Inside a painting robot's hollow wrist, two bevel rings must turn as one to pass the drive round a corner. This part joins them, while the paint hoses run through its middle. Heights count both ways from its mid-plane; the two ends are alike.

- Two ball bearings, 60 × 78 × 10 mm, from 4.5 to 14.5 mm on each side.
- Two bevel rings, each its own nut: 60.04 mm pilot bore from 15 to 18.6 mm, then an M59 × 0.75 thread up to a lip at 24 mm. A shim of 0.3 to 0.7 mm lies between ring and bearing; the rings' heights are for 0.5 mm.
- Each ring has sixteen radial M4 threads at 19.2 mm. Four dog-point screws, 2.5 mm at the tip, must lock it wherever the shim lets it stop, in steps of 5° or less.
- Clear way for the hoses: at least 48 mm.
- Grease outside must not reach the hoses, nor solvent the grease.
- Torque: 100 N m peak from the drive; each ring is tightened with 200 N m, on its teeth.
- 400 a year.

Between a 48 mm way and an M59 thread there is little wall, so the sleeve is quenched and tempered 42CrMo4 with a 52 mm bore. Under the thread that leaves about 3 mm, and about 0.8 mm under the points of the lock screws' holes. Even 0.8 mm all round would see only 200,000 / (2π × 26.4² × 0.8) ≈ 57 MPa in shear as the rings are tightened.

A collar 65 mm across and 9 mm wide keeps the bearings apart. Each bevel ring, as it is screwed on, clamps its shim and the bearing's inner ring against that collar. The journals are 60.01 mm for a close fit.

Each end has twenty holes for the lock screws. Against the ring's sixteen threads, four line up every 4.5°, so the ring needs hardly any extra turn. The holes are 3 mm wide and only 1.75 deep. Drilled through, they would let grease into the hose way. The thread is the other way in, so each ring goes on with a low-strength thread sealant.

The sleeve is turned from tube, 47 mm long, and ends 0.5 mm short of each ring's lip with a 0.5 mm shim. With the thinnest, 0.3 mm, a gap of 0.3 mm is left. A sleeve of 47.6 mm would leave none there: the lip could stop on the sleeve's end and leave the bearing unclamped.

The model, in build123d:

```python
"""Idler sleeve. Heights count from the apex of one ring's pitch cone, so the mid-plane lies at z = 53."""

import math
from types import SimpleNamespace
from typing import NamedTuple
from build123d import *

WRIST_LINK = 106  # between the apexes of the two rings' pitch cones
FLIP = Rot(180, 0, 0)
EDGE = 0.5  # lead-in on turned edges, and the break on plates
SEAT = 0.005  # on the radius of a bearing journal, k5
DRILL_POINT = 118
RUN_OUT = 1.5  # between a turned thread and its shoulder
PITCH = {3: 0.5, 4: 0.7, 5: 0.8, 6: 1, 8: 1.25, 10: 1.5, 12: 1.75, 14: 2, 16: 2, 20: 1.5, 25: 1.5, 32: 1.5}  # from M20: conduit threads, EN 60423
PRESSURE_ANGLE = 20


class Holes(NamedTuple):
    """A pattern of holes. They go in along -z of `at`."""

    at: Location
    points: list
    d: float
    depth: float
    kind: str = "drill"  # drill, tap, ream, or bore with a flat floor
    through: bool = True
    counterbore: tuple = ()  # diameter, depth
    countersink: float = 0

    def places(self, lift=0):
        return [self.at * Pos(x, y, lift) for x, y in self.points]

    def cutter(self):
        r = self.d / 2
        core, beyond = {"drill": (r, 0), "bore": (0, 0), "ream": (r - (0.04 if self.d < 13 else 0.2), 0.6), "tap": (r - PITCH.get(self.d, 0) / 2, 3 * PITCH.get(self.d, 0))}[self.kind]
        side = [(r, EDGE)]
        if self.counterbore:
            wide, deep = self.counterbore
            side = [(wide / 2, EDGE), (wide / 2, -deep), (r, -deep)]
        if self.countersink:
            side = [(self.countersink / 2 + EDGE, EDGE), (r, r - self.countersink / 2)]
        side.append((r, -self.depth))
        if beyond and not self.through:
            side += [(core, -self.depth), (core, -self.depth - beyond)]
        tip = side[-1][1] - (0 if self.through else core / tan(DRILL_POINT / 2))
        return Solid.revolve(half_section([(0, EDGE), *side, (0, tip)], 0), 360, Axis.Z)


def sin(angle):
    return math.sin(math.radians(angle))


def cos(angle):
    return math.cos(math.radians(angle))


def tan(angle):
    return math.tan(math.radians(angle))


def polar(r, angle):
    return r * cos(angle), r * sin(angle)


def down(z):
    return Pos(0, 0, z) * FLIP


def turn(angle):
    return Rot(0, 0, angle)


def radial(r, z, angle=0):
    """A place on a cylinder: z points outward, x against the axis."""
    return turn(angle) * Pos(r, 0, z) * Rot(0, 90, 0)


CENTRE = [(0, 0)]


def stepped(start, outside, inside=()):
    """The half section of a turned piece, from steps of (radius, height where it ends)."""
    sides = []
    for steps in (outside, inside or [(0, outside[-1][1])]):
        levels = [start, *(z for _, z in steps)]
        sides.append([point for (r, z), below in zip(steps, levels) for point in ((r, below), (r, z))])
    return [sides[1][0], *sides[0], *sides[1][:0:-1]]


def broken(profile, edge=EDGE, beyond=0, but=None):
    """A half section (r, z), counterclockwise, with its square outside corners chamfered."""
    points = []
    for a, b, c in zip(profile[-1:] + profile, profile, profile[1:] + profile[:1]):
        into, out = Vector(b) - Vector(a), Vector(c) - Vector(b)
        if edge and beyond < b[0] != but and min(into.length, out.length) >= 1.9 * edge and into.normalized().cross(out.normalized()).Z > 0.999:
            points += [tuple(Vector(b) - into.normalized() * edge)[:2], tuple(Vector(b) + out.normalized() * edge)[:2]]
        else:
            points.append(b)
    return points


def half_section(profile, edge=EDGE):
    return Face(Wire.make_polygon([(r, 0, z) for r, z in broken(profile, edge)]))


def machine(*features):
    """Cuts seats, keyseats and holes into the piece that is being built."""
    for feature in features:
        cutter = feature.cutter()
        add([cutter.moved(at) for at in feature.places()], mode=Mode.SUBTRACT)


def half_tooth(module, teeth, r, backlash, shift=0):
    """Half the angle that an involute tooth takes up at radius r, in degrees."""
    pitch = module * teeth / 2
    roll = math.acos(min(1, pitch * cos(PRESSURE_ANGLE) / r))
    at_pitch = (module * (math.pi / 2 + 2 * shift * tan(PRESSURE_ANGLE)) - backlash / 2) / (2 * pitch)
    return math.degrees(at_pitch + tan(PRESSURE_ANGLE) - math.radians(PRESSURE_ANGLE) - math.tan(roll) + roll)


def cut_teeth(gear):
    """Cuts the tooth spaces into the blank that is being built."""
    radii = [gear.r + (gear.shift + k) * gear.module for k in (-1.25, -0.85, -0.45, 0, 0.55, 1.1)]
    flank = [polar(r, half_tooth(gear.module, gear.teeth, r, gear.backlash, gear.shift)) for r in radii]
    other = [polar(r, 360 / gear.teeth - half_tooth(gear.module, gear.teeth, r, gear.backlash, gear.shift)) for r in radii]
    with BuildSketch(Plane.XY.offset(gear.start), mode=Mode.PRIVATE) as space:
        with BuildLine():
            Spline(flank)
            Line(flank[-1], other[-1])
            Spline(other)
            Line(other[0], flank[0])
        make_face()
    gap = Solid.extrude(space.sketch.face(), (0, 0, gear.end - gear.start))
    add([gap.moved(turn(360 * k / gear.teeth)) for k in range(gear.teeth)], mode=Mode.SUBTRACT)


def cut_keyways(width, reach, count, start, end):
    """Broaches evenly spaced keyways, the first along +x, through the piece that is being built."""
    with Locations((0, 0, start)), PolarLocations(0, count):
        Box(reach, width, end - start, align=(Align.MIN, Align.CENTER, Align.MIN), mode=Mode.SUBTRACT)


def turned(profile, *features, gear=None, keyway=None):
    with BuildPart() as piece:
        revolve(half_section(profile))
        if keyway:
            cut_keyways(*keyway, min(z for _, z in profile), max(z for _, z in profile))
        machine(*features)
        if gear:
            cut_teeth(gear)
    return piece.part


BORE = 26
INNER_SLEEVE_BEARING = (60, 78, 10)
LARGE_BEVEL = SimpleNamespace(module=3, teeth=32, face=9, bore=38, journal=45, thread=(86, 1), lip=38, end=38.5, pilot=43.8, back=48, hub=49.3, shim=97, shaft_holes=28)
SMALL_BEVEL = SimpleNamespace(module=3, teeth=24, face=8, bore=27, journal=30, thread=(59, 0.75), lip=29, end=29.5, pilot=34.4, back=38, hub=35, shim=66, shaft_holes=20)
LOCK = SimpleNamespace(screws=4, ring_holes=16, thread=4, long=8, dog=(2.5, 2), hole=3, blind=1.75, eased=0.2, short=0.6)  # ISO 4028; short: of the ring's pilot
SHIM = 0.5
SMALL_FACE = SMALL_BEVEL.back + SHIM
SMALL_END = SMALL_BEVEL.end  # 0.3 short of the ring's lip with the thinnest shim, so that the ring clamps the bearing
SLEEVE_SHOULDER = SMALL_FACE + INNER_SLEEVE_BEARING[2]


def screwed_end(bevel, at=lambda z: z):
    """The steps of a shaft's end under a bevel ring, from the journal on; `at` turns a distance from the cone's apex into a height."""
    return [(bevel.journal + SEAT, at(bevel.pilot + RUN_OUT)), (bevel.thread[0] / 2, at(bevel.end))]


def far_end(z):
    return WRIST_LINK - z


FIRST_THREAD = (SMALL_BEVEL.thread[0] / 2, SMALL_BEVEL.pilot + RUN_OUT)  # the step of a shaft that begins in a small ring
IDLER_SLEEVE = stepped(SMALL_END, [FIRST_THREAD, (30 + SEAT, SLEEVE_SHOULDER), (32.5, far_end(SLEEVE_SHOULDER)), *screwed_end(SMALL_BEVEL, far_end)], [(BORE, far_end(SMALL_END))])


def lock_places(bevel, r, count):
    return [radial(r, bevel.pilot - LOCK.short, 45 + 360 * k / count) for k in range(count)]


def lock_holes(bevel, ring=Pos()):
    """In a shaft, for the lock screws' dogs. The small shafts are the wall of the hose way, so theirs are blind and keep the grease in."""
    through = bevel is LARGE_BEVEL
    depth = bevel.thread[0] / 2 - bevel.bore + 1.5 if through else LOCK.blind
    return [Holes(ring * at, CENTRE, LOCK.hole, depth, through=through) for at in lock_places(bevel, bevel.thread[0] / 2, bevel.shaft_holes)]


TOOL_FLANGE_LOCKS = lock_holes(SMALL_BEVEL)
IDLER_SLEEVE_LOCKS = TOOL_FLANGE_LOCKS + lock_holes(SMALL_BEVEL, down(WRIST_LINK))

result = turned(IDLER_SLEEVE, *IDLER_SLEEVE_LOCKS)
```
